Please design the handle that the user holds still while bending tube with a two-handed lever bender. It fits a blind socket in the tool's cast aluminium frame, 18 mm in bore and 41 mm deep, and must neither turn nor pull out. A 4 mm spring pin crosses the socket 26 mm inside its mouth.

The other end carries a soft closed grip, 110 mm long, with a 17.2 mm bore and a 4 mm thick end. The middle of the grip is 505 mm outside the socket's mouth. The hand pulls there with up to 210 N, square to the handle. Expect rain, grit and sweaty hands. The tool's mass is limited, so keep it light. We need 4,000 a year.

The worst moment is at the socket's mouth: 210 N × 505 mm = 106 N m. A solid 18 mm bar would carry it but weigh about 1.2 kg, so I use cold-drawn C45 tube, 18 × 3 mm, at about 0.66 kg. Its section modulus at the mouth is 449 mm³, which gives 236 MPa. C45 yields at 340 MPa even before cold drawing.

The tube is 596 mm long: 40 mm in the socket and 556 mm outside, up to the grip's closed end. The socket end is skimmed to 17.9 mm, a slip fit with room for retaining compound. The skim runs 1 mm past the mouth, so its step is outside the socket. A 4 mm cross hole, 14 mm from the end, takes the pin, which holds if the bond fails. Both ends are chamfered 0.8 mm to enter the socket and the grip. Chrome plating keeps off rust.

The model, in OpenSCAD:

```openscad
// Fixed handle, along +z from its socket end, which lies 40 mm inside the socket's mouth.

$fn = 96;

LUG_HALF = 25;
HANDLE_D = 18;
FIXED_REACH = 585;
FIXED_WALL = 3;
BOND_GAP = 0.1;
END_CHAMFER = 0.8;
FIXED_SEAT = 40;
PIN_D = 4;
FIXED_PIN = 14;  // from the handle's end
GRIP_END = 4;
FIXED_START = LUG_HALF - FIXED_SEAT;
FIXED_L = FIXED_REACH - GRIP_END - FIXED_START;
length = FIXED_L;
wall = FIXED_WALL;
seat = FIXED_SEAT;
pin_at = FIXED_PIN;

module tube() {
    r = HANDLE_D / 2;
    seat_r = (HANDLE_D - BOND_GAP) / 2;
    bore_r = r - wall;

    rotate_extrude()
        polygon([
            [bore_r, 0],
            [seat_r - END_CHAMFER, 0],
            [seat_r, END_CHAMFER],
            [seat_r, seat + 1],
            [r, seat + 1],
            [r, length - END_CHAMFER],
            [r - END_CHAMFER, length],
            [bore_r, length]
        ]);
}

module pin_hole() {
    translate([0, 0, pin_at])
        rotate([0, 90, 0])
            cylinder(d = PIN_D, h = HANDLE_D + 2, center = true);
}

difference() {
    tube();
    pin_hole();
}
```
